The welding torch hangs on a square post that a hand-turned M8 steel rod raises and lowers by 100 mm. Design the fixed nut that the rod climbs in.

Origin is the rod's axis, upright; x points to the front. The post is 20 mm square. A channel 15 mm wide, open to the front, runs along it; its floor is at x = -7.5 and its lower end is a half circle of 7.5 mm radius. The post slides past the nut, and that lower end is the upper stop of the travel. In front, a fixed aluminium cover has its inner face at x = 10.05; it is 5 mm thick, with a 10 mm bore on your centre line, chamfered 0.5 mm at the inner face. The nut hangs from that bore alone. Load is 120 N, always downward. Dust and heat reach it, and grease is rare. We need 40 a year.

Held from the front and threaded upright, the nut becomes a small turned post with a cross hole. Phosphor bronze suits a steel rod that sees little grease.

The body is 14.8 mm across, so it runs in the 15 mm channel with 0.1 mm each side. Being round, it also seats in the channel's half-round end when the post reaches its stop, which spreads the knock. It starts 0.2 mm off the channel's floor and ends against the cover's inner face.

From there a 9.95 mm pin, 5 mm long, fills the cover's bore. The chamfers on pin and bore leave 4 mm of it to bear. The load acts 12.5 mm from the bore's middle, so it also tips the pin: 120 / (10 x 4) + 6 x 120 x 12.5 / (10 x 4²) ≈ 59 MPa at the bore's edge, which aluminium bears. It is free to turn, so the thread lines itself up with the rod and does not bind.

The M8 thread crosses the full 14.8 mm, nearly two diameters. It is tapped in a jig after turning.

CAD program (CadQuery, mm):

```python
"""Height nut, drawn standing on its back: z here is the brief's x, to the front, and x here runs up the rod."""

import cadquery as cq

LEAD_IN = 0.5
POST = 20
POST_CHANNEL = (15, 17.5)
POST_PLAY = 0.1
Z_NUT_D = 14.8
Z_NUT_PIN = 10
GUIDE_COVER_T = 5

GUIDE_FACE = POST / 2 + POST_PLAY / 2

r, pin, back = Z_NUT_D / 2, (Z_NUT_PIN - 0.05) / 2, POST / 2 - POST_CHANNEL[1] + 0.2
nut = (
    cq.Workplane("XZ")
    .polyline([
        (0, back),
        (r - LEAD_IN, back),
        (r, back + LEAD_IN),
        (r, GUIDE_FACE),
        (pin, GUIDE_FACE),
        (pin, GUIDE_FACE + GUIDE_COVER_T - LEAD_IN),
        (pin - LEAD_IN, GUIDE_FACE + GUIDE_COVER_T),
        (0, GUIDE_FACE + GUIDE_COVER_T),
    ])
    .close()
    .revolve(360, (0, 0, 0), (0, 1, 0))
)
nut = nut.cut(cq.Workplane("YZ").circle(8 / 2).extrude(Z_NUT_D, both=True))

result = nut
```
